A robot hand has a small selector switch behind its wrist face. Installers set it once, so the access hole needs a closure that comes out without tools.

Datum: the hole's centre on the wrist face.
1. The hole is 8 mm wide and 8.4 mm long, with 1.6 mm corner radii. At least 5 mm of depth is free.
2. Around it is a recess 1 mm deep and 9.6 mm wide. It ends 5.2 mm from the centre on one side; on the other, a connector opening begins at 5.4 mm and must stay free.
3. A fingernail notch, 4.4 mm wide and 2 mm deep, runs out from the hole to 7.6 mm on the 5.2 mm side.
4. Nothing may stand proud of the face, which mates with a robot arm.
5. It must stay in when the hand moves and survive repeated removal. Dry, indoors; 1,000 a year.

A closure without tools or loose screws suggests a soft plug, so this is moulded in silicone, which grips by its own squeeze and tolerates repeated removal.

The lid is 0.8 mm thick and 9.4 x 10.3 mm, so at its nominal size it lies 0.2 mm below the face, with 0.1 mm at each side of the recess, and ends 5.2 mm from the centre, 0.2 mm short of the connector opening. Moulded silicone strays by about 0.15 mm: a 1 mm lid that ran to the opening's edge could stand that far proud of the face, and could reach over the opening. The plug under it is 8.4 x 8.8 mm, 0.2 mm tight all round, and 2 mm deep. A 0.5 mm chamfer starts it into the hole.

A solid plug would be stiff to push in. A pocket leaves 1.5 mm walls that can fold inward. The lid bridges the nail notch, so a nail gets under its edge. A triangular recess, 0.3 mm deep, gives a fingertip some grip. Everything lies along one pull, so a simple two-part mould is enough.

CAD program (build123d, mm):

```python
"""Wrist cover."""

from build123d import *

CUT = Mode.SUBTRACT
HATCH_W = 8
HATCH_L = 8.4


def level(z=0):
    return Plane.XY.offset(z)


def outline(plane, *corners):
    """A polygon; a third number rounds that corner."""
    if sum(a[0] * b[1] - a[1] * b[0] for a, b in zip(corners, corners[1:] + corners[:1])) < 0:
        corners = corners[::-1]
    with BuildSketch(plane) as sketch:
        Polygon(*[c[:2] for c in corners], align=None)
        for u, v, r in (c for c in corners if len(c) == 3):
            fillet(sketch.vertices().sort_by_distance((u, v, 0))[0], r)
    return sketch.sketch


def block(plane, u0, u1, v0, v1, r=0):
    return outline(plane, *[(u, v, r) if r else (u, v) for u, v in ((u0, v0), (u1, v0), (u1, v1), (u0, v1))])


w, l = HATCH_W / 2, HATCH_L / 2
with BuildPart() as cover:
    extrude(block(level(0.2), -w - 0.7, w + 0.7, -l - 1, l + 0.9, 1.6), 0.8)  # lid, 0.2 below the wrist face and 0.2 short of the connector opening
    extrude(block(level(1), -w - 0.2, w + 0.2, -l - 0.2, l + 0.2, 1.8), 2)  # soft plug, 0.2 tight all round
    chamfer(cover.edges().group_by(Axis.Z)[-1], 0.5)
    extrude(block(level(1), -w + 1.3, w - 1.3, -l + 1.3, l - 1.3, 0.5), 2, mode=CUT)
    extrude(outline(level(0.2), (-2.8, 2.6, 0.3), (2.8, 2.6, 0.3), (0, -2.8, 0.3)), 0.3, mode=CUT)  # grip recess

result = cover.part
```
